The tail lamp of our indoor towing robot shines through a long window in the rear wall. Two red lenses side by side close it from inside, and yours is the right-hand one.

Measure x from the centre line and z from the ground. The window runs to x 200, from z 310 to 345. The other lens ends at x 58.5. The wall is painted steel, flat as far as x 205, where its corner begins to curve. A socket's body reaches up to z 281 below the window.

The lamp is an LED bar behind the lenses, 6 W over its full length. There is no load beyond a careless finger from outside. Two hundred a year, so please keep it simple.

A flat rectangle is enough. Red acrylic sheet passes the light and needs neither paint nor a mould, and a laser cuts it with clean edges.

The lens is bonded to the wall's inner face, so it needs a border to carry the adhesive. I let it overlap the window by 10 mm above and below, which makes it 55 mm high, from z 300 to 355. That stays 19 mm clear of the socket. At the outer end only 5 mm is possible before the wall starts to curve, so it stops at x 205.

It begins at x 59.5, which leaves 1 mm to the other lens for cutting tolerance and for swelling with heat. That makes it 145.5 mm long. At 3 mm thick, with both long edges held and only 35 mm between them, it is stiff enough for a finger's push. No holes are needed.

CAD program (FreeCAD, mm):

```python
"""Short tail lens, drawn lying flat: x from the centre line, y is the height above the ground (the brief's z), and the thickness lies along z."""

import FreeCAD as App
import Part
from FreeCAD import Vector

ACRYLIC = 3
HALF = 255
TAIL_R = 50
TAIL_CENTRE = (HALF - TAIL_R, TAIL_R)
TAIL_LAMP_Z = (310, 345)
TAIL_LAMP_JOINT = 59
LENS_LAP = 10

start = TAIL_LAMP_JOINT + 0.5
end = TAIL_CENTRE[0]

lens = Part.makeBox(
    end - start,
    TAIL_LAMP_Z[1] - TAIL_LAMP_Z[0] + 2 * LENS_LAP,
    ACRYLIC,
    Vector(start, TAIL_LAMP_Z[0] - LENS_LAP, 0),
)

result = lens
Part.show(result)
```
